A robot's lidar has to look ahead from in front of the thick plate that carries the arm. Taking the plate's underside as height zero and its front edge as the start, the plate has four M4 threads from below, 35 mm either side of the centreline, 9 and 27 mm behind the edge. The lidar weighs 1.05 kg, is 102 mm across, stands with its base at height zero and its axis 53 mm ahead of the edge, and has four M4 threads below on a 76 mm circle, at 45° to the centreline. The robot's body lies 30 mm below the plate. Someone may lean on the lidar with 100 N, and its view must not tremble as the robot drives. Twenty a year, for a damp greenhouse.

Plate and lidar both rest at the same height, so one flat sheet under the plate serves both, with every screw put in from below.

I use 2 mm steel, laser-cut, bent and painted. It is 122 mm wide, so the 102 mm lidar stands fully on it, and 146 mm long, of which 40 mm lie under the plate.

Stiffness decides the section. Both long edges are turned down to 14 mm overall, which raises the second moment of area from 81 to about 2,600 mm⁴, some thirty times. The shelf hangs from its screws, so it bends most at the front pair, 9 mm behind the plate's edge. With 100 N and the lidar's weight 62 mm out from there, the bending moment is 6.8 N m and the stress about 31 MPa. The lips end 16 mm above the body, which leaves room for the screw heads and for leads.

The eight holes are plain 4.5 mm clearance holes, since both neighbours bring their threads.

The model, in build123d:

```python
"""Lidar shelf, in the robot's coordinates: z runs up from the floor and y to the rear from the robot's middle.
The plate's underside lies at z = 537 and its front edge at y = -243."""

import math
from typing import NamedTuple
from build123d import *

PITCH = {3: 0.5, 4: 0.7, 5: 0.8, 6: 1.0, 8: 1.25, 14: 2.0, 20: 1.5}
CLEARANCE = {3: 3.4, 4: 4.5, 5: 5.5, 6: 6.6, 8: 9.0}
SHEET = 2
SHEET_BEND = 2
BODY_TOP = 507
RAIL = 30
PLATE_Z = BODY_TOP + RAIL
ARM_PLATE = (-243, -77)
SHELF, SHELF_Y = (122, 14), (-349, -203)
LIDAR_Y = -296
LIDAR_PCD = 76


class Bore(NamedTuple):
    """A hole from "at" along "way". Tapped holes stand at the thread's diameter."""
    at: tuple
    way: tuple
    d: float
    depth: float
    tapped: bool = False
    blind: bool = False
    sink: float = 0
    reamed: bool = False
    fine: float = 0

    @property
    def pitch(self):
        return (self.fine or PITCH[self.d]) if self.tapped else 0

    @property
    def drilled(self):
        """Diameter and depth of the drill."""
        if not self.tapped:
            return self.d, self.depth
        return round(self.d - self.pitch + 0.01, 1), self.depth + 3 * self.pitch * self.blind


DOWN = (0, 0, -1)


def clear(at, way, size, depth):
    return Bore(at, way, CLEARANCE[size], depth)


def polar(r, angle, z=0):
    return (r * math.cos(math.radians(angle)), r * math.sin(math.radians(angle)), z)


def circle_of(pcd, count, z=0, first=0):
    return [polar(pcd / 2, first + 360 * k / count, z) for k in range(count)]


def corners_of(length, width, x=0, y=0):
    return [(x + a * length / 2, y + b * width / 2) for a, b in ((-1, -1), (1, -1), (1, 1), (-1, 1))]


def broken(points):
    """An outline whose corners (a, b, chamfer) are broken."""
    out = []
    for k, (a, b, *size) in enumerate(points):
        for near in (points[k - 1], points[(k + 1) % len(points)]) if size else ():
            share = size[0] / math.dist((a, b), near[:2])
            out.append((a + (near[0] - a) * share, b + (near[1] - b) * share))
        if not size:
            out.append((a, b))
    return out


def outline(points, plane=Plane.XY):
    """A face through points that run anticlockwise or clockwise; it looks along the plane's normal."""
    points = broken(points)
    if sum(a[0] * b[1] - b[0] * a[1] for a, b in zip(points, points[1:] + points[:1])) < 0:
        points = points[::-1]
    return Face(Wire.make_polygon([plane.from_local_coords(p) for p in points]))


def half_section(points):
    """A turned piece's section (radius, z)."""
    return outline(points, Plane.XZ)


def drills(holes):
    """What the drills, taps and countersinks take out."""
    tools = []
    for hole in holes:
        core, depth = hole.drilled
        mouth = [(hole.sink / 2 + 0.5, -0.5), (hole.d / 2, (hole.sink - hole.d) / 2)] if hole.sink else [(hole.d / 2, -0.5 * (not hole.blind))]
        step = [(core / 2, hole.depth), (core / 2, depth)] if hole.tapped and hole.blind else []
        tip = depth + 0.3 * core * hole.blind
        section = half_section([(0, mouth[0][1]), *mouth, (hole.d / 2, hole.depth), *step, (0, tip)])
        tools.append(Solid.revolve(section, 360, Axis.Z).moved(Location(Plane(hole.at, z_dir=hole.way))))
    return tools


def drill(holes):
    add(drills(holes), mode=Mode.SUBTRACT)


def flange_section(plane, thick, radius, height, side):
    """Across a right-angled bend and its flange. The plane's origin is where the bend leaves the sheet's underside and x points outward;
    side 1 folds up and -1 down; height is measured over the sheet."""
    at = lambda a, b: plane.from_local_coords((a, thick / 2 + side * (b - thick / 2)))
    outer, slant = radius + thick, math.sqrt(0.5)
    return Face(Wire([Edge.make_three_point_arc(at(0, 0), at(outer * slant, outer * (1 - slant)), at(outer, outer)), Edge.make_line(at(outer, outer), at(outer, height)),
                      Edge.make_line(at(outer, height), at(radius, height)), Edge.make_line(at(radius, height), at(radius, outer)),
                      Edge.make_three_point_arc(at(radius, outer), at(radius * slant, outer - radius * slant), at(0, thick)), Edge.make_line(at(0, thick), at(0, 0))]))


def flange(start, end, height, thick, radius, side=1, sheet=Plane.XY):
    """Bends a flange on the sheet's edge from start to end, which runs anticlockwise round the sheet."""
    a, b = sheet.from_local_coords(start), sheet.from_local_coords(end)
    along = (b - a).normalized()
    across = Plane(a, x_dir=along.cross(sheet.z_dir), z_dir=-along)
    extrude(flange_section(across, thick, radius, height, side), (b - a).length, dir=along)


SHELF_SCREWS = corners_of(70, 18, 0, ARM_PLATE[0] + 18)


def lidar_spots(z):
    return [(x, y + LIDAR_Y, z) for x, y, _ in circle_of(LIDAR_PCD, 4, 0, 45)]


def shelf_holes():
    return [clear((x, y, PLATE_Z), DOWN, 4, SHEET + 0.5) for x, y, *_ in SHELF_SCREWS + lidar_spots(0)]


top, x, (front, back) = Plane.XY.offset(PLATE_Z - SHEET), SHELF[0] / 2 - SHEET - SHEET_BEND, SHELF_Y
with BuildPart() as shelf:
    extrude(outline([(-x, front), (x, front), (x, back), (-x, back)], top), SHEET)
    flange((x, front), (x, back), SHELF[1], SHEET, SHEET_BEND, -1, top)
    flange((-x, back), (-x, front), SHELF[1], SHEET, SHEET_BEND, -1, top)
    drill(shelf_holes())

result = shelf.part
```
